- Carries a curved steel shield that travels with a ram's rod and keeps scrap off its chrome.
- Datum: the rod's axis and the flat face of the rod's eye.
- The rod is 50 mm in diameter and is welded to that face all round.
- The eye's face reaches 53 mm outward from the axis and 29 mm to either side. It can take M8 threads.
- The shield is a rolled plate of 60 mm inner radius, covering 96° on the outer side. It is welded to this part.
- With the ram fully in, the barrel's nut stops 22 mm from the eye's face.
- The shield must come off while the rod stays pinned in place.
- 180 a year.

To come off a rod that is still pinned at its eye and held in the barrel at its other end, the foot must not surround it. So it is only the outer half of a disc, with a 62 mm round cut-out. It slides away sideways once two screws are out. The cut-out leaves 6 mm round the rod for the weld at the eye.

The rim has a 60 mm radius, to match the inside of the shield. It is cut to 78 mm wide, so it backs 81° of the shield's 96° and leaves the shield's edges free.

Two 9 mm holes lie 43 mm out from the axis and 18 mm apart, over the eye's face. Screw heads of 13 mm stay about 10 mm inside the shield.

With 6 mm of plate and M8 cap heads 8 mm high, the stack is 14 mm, and 8 mm remains to the barrel's nut. The part is laser-cut from S355 and needs no other machining.

The model, in build123d:

```python
"""Shield foot."""

from build123d import *

CLEAR = {4: 4.5, 6: 6.6, 8: 9, 10: 11, 12: 13.5, 16: 17.5}  # ISO 273, medium
SHIELD_R = 60
FOOT_T = 6
FOOT_W = 78
FOOT_HOLE = 62
FOOT_SCREW_X = 43
FOOT_SCREW_Y = 9
SIDES = (-1, 1)
FROM_LEFT = (Align.MIN, Align.CENTER)


def holes(d, places):
    with Locations(*places):
        Hole(d / 2)


with BuildPart() as foot:
    with BuildSketch():
        Circle(SHIELD_R)
        Rectangle(2 * SHIELD_R, FOOT_W, align=FROM_LEFT, mode=Mode.INTERSECT)  # open, so that it comes off the rod sideways
    extrude(amount=FOOT_T)
    Hole(FOOT_HOLE / 2)
    holes(CLEAR[8], [(FOOT_SCREW_X, s * FOOT_SCREW_Y) for s in SIDES])

result = foot.part
```
